In a small gripper this part turns a piston's stroke into opposed travel of two jaws. Datum: middle of its head with the jaws closed; z up to the piston, jaws slide along x, mm.

- Jaws: flat faces at y = ±3.13. Each has a slot 3 wide, reaching to |y| = 5.3, at 45° to z; the two slots cross like an X: going up, the one at -y leans to +x, the other to -x.
- Housing: a 13 mm bore round the head and a 6 mm hole above it, on one axis. Its roof is at z = 8.1. The jaws leave 2.1 below the datum.
- Motion: 6 up from here. Force: 226 N down, 209 N up at 6 bar; 302 N and 279 N at 8 bar, the most allowed.
- Piston: its socket, 6 along x, 4.6 along y and 2.7 deep, has its floor at z = 14.9. An M3 screw enters by 5.5.
- A rubber seal slides on the 6 mm rod and is fitted over its end.
- Greased; 6,000 a year.

Sliding ribs and a sealed rod both want hard, ground surfaces, so head and rod are one piece of 16MnCr5: metal injection moulded, tapped soft, case-hardened and ground.

The head is 3.6 high, which keeps 0.3 mm from the roof after a 6 mm lift. Its round ends, 12.97 across, run in the housing's bore. Its flat sides, 6.2 apart, run 0.03 from each jaw and resist the twist of two opposed rib forces.

Each rib is 2.96 wide and 2 high. Half the piston force at 8 bar gives 151 / cos 45° = 213 N on a flank; over about 4.5 x 1.6 mm that is 30 MPa.

The rod is 5.97, ground to Ra 0.2. Two flats, 4.58 apart, clock the piston. The end and the flats run out in 30° ramps, so the seal passes without being cut. The M3 thread is 6.3 deep.

The model, in build123d:

```python
"""Wedge hook."""

from math import cos, radians, tan
from build123d import *

HOUSING_H = 20
EDGE_BREAK, LEAD_IN = 0.2, 0.3
PITCH = {1.6: 0.35, 2.5: 0.45, 3: 0.5, 4: 0.7, 5: 0.8}  # ISO metric coarse threads
COVER_T = 2.6
ROD_D = 6
ROD_PLAY = 0.03
FLATS, FLATS_L, FLATS_PLAY = 4.6, 1.8, 0.02  # two flats on the rod's end clock the piston
ROD_SOCKET = 2.7
PISTON_HOLE_D = 3.2
SEAL_RAMP_ANGLE = 30  # lead-in that a seal passes
SEAL_RAMP = LEAD_IN / tan(radians(SEAL_RAMP_ANGLE))
WEDGE_ANGLE = 45
HEAD_D, HEAD_W, HEAD_H, HEAD_Z = 13, 6.2, 3.6, 10.4
RIB_W, RIB_H, RIB_L = 3, 2, 7
RIB_PLAY = 0.04
ROD_THREAD = 6.3
ROD_DRILL = 7.8
ROD_TOP = HOUSING_H + COVER_T + ROD_SOCKET - HEAD_Z


def slant(width, z0, z1):
    """A band at the wedge angle through the origin, between two heights."""
    lean, half = tan(radians(WEDGE_ANGLE)), width / 2 / cos(radians(WEDGE_ANGLE))
    with BuildSketch(mode=Mode.PRIVATE) as band:
        Polygon((z0 * lean - half, z0), (z0 * lean + half, z0), (z1 * lean + half, z1), (z1 * lean - half, z1), align=None)
    return band.sketch


def tap_drill(d):
    return d - PITCH[d]


def rod_flats(half):
    """What the two flats take off the rod, seen along x; each runs out in a ramp for the rod seal."""
    foot, out = ROD_TOP - FLATS_L, ROD_D / 2 + 1
    with BuildSketch(mode=Mode.PRIVATE) as flats:
        Polygon((half, foot), (out, foot - (out - half) / tan(radians(SEAL_RAMP_ANGLE))), (out, ROD_TOP + 1), (half - EDGE_BREAK, ROD_TOP + 1), (half - EDGE_BREAK, ROD_TOP), (half, ROD_TOP - EDGE_BREAK), align=None)
        mirror(about=Plane.YZ)
    return flats.sketch


rod_r = (ROD_D - ROD_PLAY) / 2
with BuildPart() as wedge:
    # Head: round ends for the housing's bore, flat sides for the jaws
    Cylinder((HEAD_D - ROD_PLAY) / 2, HEAD_H)
    chamfer(wedge.edges().group_by(Axis.Z)[-1], LEAD_IN)
    Box(HEAD_D, HEAD_W, HEAD_H, mode=Mode.INTERSECT)
    # One rib a side, crossed: going down, they draw the jaws together
    for side in (-1, 1):
        with BuildSketch(Plane(origin=(0, side * HEAD_W / 2, 0), x_dir=(-side, 0, 0), z_dir=(0, side, 0))):
            add(slant(RIB_W - RIB_PLAY, -HEAD_H / 2, HEAD_H / 2))
            Rectangle(RIB_L, HEAD_H, mode=Mode.INTERSECT)
        extrude(amount=RIB_H)
        chamfer(wedge.faces().sort_by(Axis((0, 0, 0), (0, side, 0)))[-1].edges().sort_by(SortBy.LENGTH)[-2:], EDGE_BREAK)
    # Rod, with a ramp for its seal and two flats for the piston
    with BuildSketch(Plane.XZ):
        Polygon((0, HEAD_H / 2), (rod_r, HEAD_H / 2), (rod_r, ROD_TOP - SEAL_RAMP), (rod_r - LEAD_IN, ROD_TOP), (0, ROD_TOP), align=None)
    revolve(axis=Axis.Z)
    with BuildSketch(Plane.YZ):
        add(rod_flats((FLATS - FLATS_PLAY) / 2))
    extrude(amount=ROD_D, both=True, mode=Mode.SUBTRACT)
    with Locations((0, 0, ROD_TOP)):
        CounterSinkHole(3 / 2, PISTON_HOLE_D / 2, ROD_THREAD, 90)
        Hole(tap_drill(3) / 2, ROD_DRILL)

result = wedge.part
```
